Closes the underside of a small microphone head on a headset boom, after the wired capsule has been laid in.

The head is a tube 10.4 mm across with a 7.4 mm bore. Below the axis the bore's sides run straight down to the opening, 7.4 apart. x is measured along it from the boom's end, heights from its axis.

- Opening to close: x 4.5 to 27.5, everything lower than 2.4 below the axis.
- A boom 4.6 across reaches to x 8 on the axis. Two thin leads run on from there.
- The capsule's soft boot, 7.6 across, fills x 24 to 27.5 and must be squeezed from this side too.
- Ribs of the head stand at the sides of the bore from about x 22.5 to 24.
- It is fitted by hand, is never opened again, and has to find its position by itself.
- Handled daily, close to the mouth. 200,000 a year.

The cover completes the tube: a segment of the same 10.4 mm round, 22.8 long, with 0.1 mm of play at each end. Its inside continues the 7.4 bore, so the boot is squeezed from below as well. ABS is moulded easily at this size and takes adhesive well.

Two lips, 1 mm thick, stand 1.5 above the joint and fit inside the bore with 0.05 mm a side. They hold the cover sideways while the bond sets. They run from x 10 to 21.4, clear of the boom and of the head's ribs.

A tapered keel runs along the underside and reaches 1.6 mm below the round. Left solid it would be the thickest spot and could sink, so a trough 2.6 wide is cored out from inside, leaving 1.4 at the bottom. The trough also gives the leads room. It runs from x 7.4 to 23, well into the keel's two ends. A trough from x 8.1 to 21.4 would leave them solid, up to 3.1 deep against walls of about 1.5, and they could sink. The longer one still keeps about 1.1 of wall at the sloping front end, and stops 1 mm short of the boot.

Lips and trough face the same way, so the tool needs no slide.

CAD program (FreeCAD, mm):

```python
"""Mic cover."""

import FreeCAD as App
import Part
from FreeCAD import Vector

BOOM_IN_HEAD = 8
MIC_D, MIC_L, MIC_BORE, MIC_SEAM, MIC_OPEN, KEEL = 10.4, 30, 7.4, -2.4, (4.5, 27.5), 6.8


def slab(x0, x1, width, z0, z1, y=0):
    return Part.makeBox(x1 - x0, width, z1 - z0, Vector(x0, y - width / 2, z0))


def barrel(d, start, end):
    return Part.makeCylinder(d / 2, end - start, Vector(start, 0, 0), Vector(1, 0, 0))


def rounded_rect(length, width, r, x, z):
    x0, x1 = x - length / 2, x + length / 2
    y0, y1 = -width / 2, width / 2
    up = Vector(0, 0, 1)
    return Part.Wire([
        Part.makeLine(Vector(x0 + r, y0, z), Vector(x1 - r, y0, z)),
        Part.makeCircle(r, Vector(x1 - r, y0 + r, z), up, 270, 360),
        Part.makeLine(Vector(x1, y0 + r, z), Vector(x1, y1 - r, z)),
        Part.makeCircle(r, Vector(x1 - r, y1 - r, z), up, 0, 90),
        Part.makeLine(Vector(x1 - r, y1, z), Vector(x0 + r, y1, z)),
        Part.makeCircle(r, Vector(x0 + r, y1 - r, z), up, 90, 180),
        Part.makeLine(Vector(x0, y1 - r, z), Vector(x0, y0 + r, z)),
        Part.makeCircle(r, Vector(x0 + r, y0 + r, z), up, 180, 270),
    ])


start, end = MIC_OPEN[0] + 0.1, MIC_OPEN[1] - 0.1

sections = [
    rounded_rect(end - start - short, wide, 1, (start + end) / 2 - short / 6, z)
    for z, short, wide in ((-3.6, 1, 7), (-KEEL, 6.5, 4.5))
]
keel = Part.makeLoft(sections, True)  # the keel

cover = (
    keel.fuse(barrel(MIC_D, start, end))
    .cut(slab(0, MIC_L, 2 * MIC_D, MIC_SEAM, MIC_D))
    .cut(barrel(MIC_BORE, 0, MIC_L))
    .cut(slab(start + 2.8, end - 4.4, 2.6, 1.4 - KEEL, 0))  # the trough reaches into both ends of the keel, against sink marks
)
for side in (-1, 1):  # lips locate it in the housing
    cover = cover.fuse(
        slab(BOOM_IN_HEAD + 2, end - 6, 1, MIC_SEAM - 0.5, MIC_SEAM + 1.5, side * (MIC_BORE / 2 - 0.55))
    )

result = cover.removeSplitter()
Part.show(result)
```
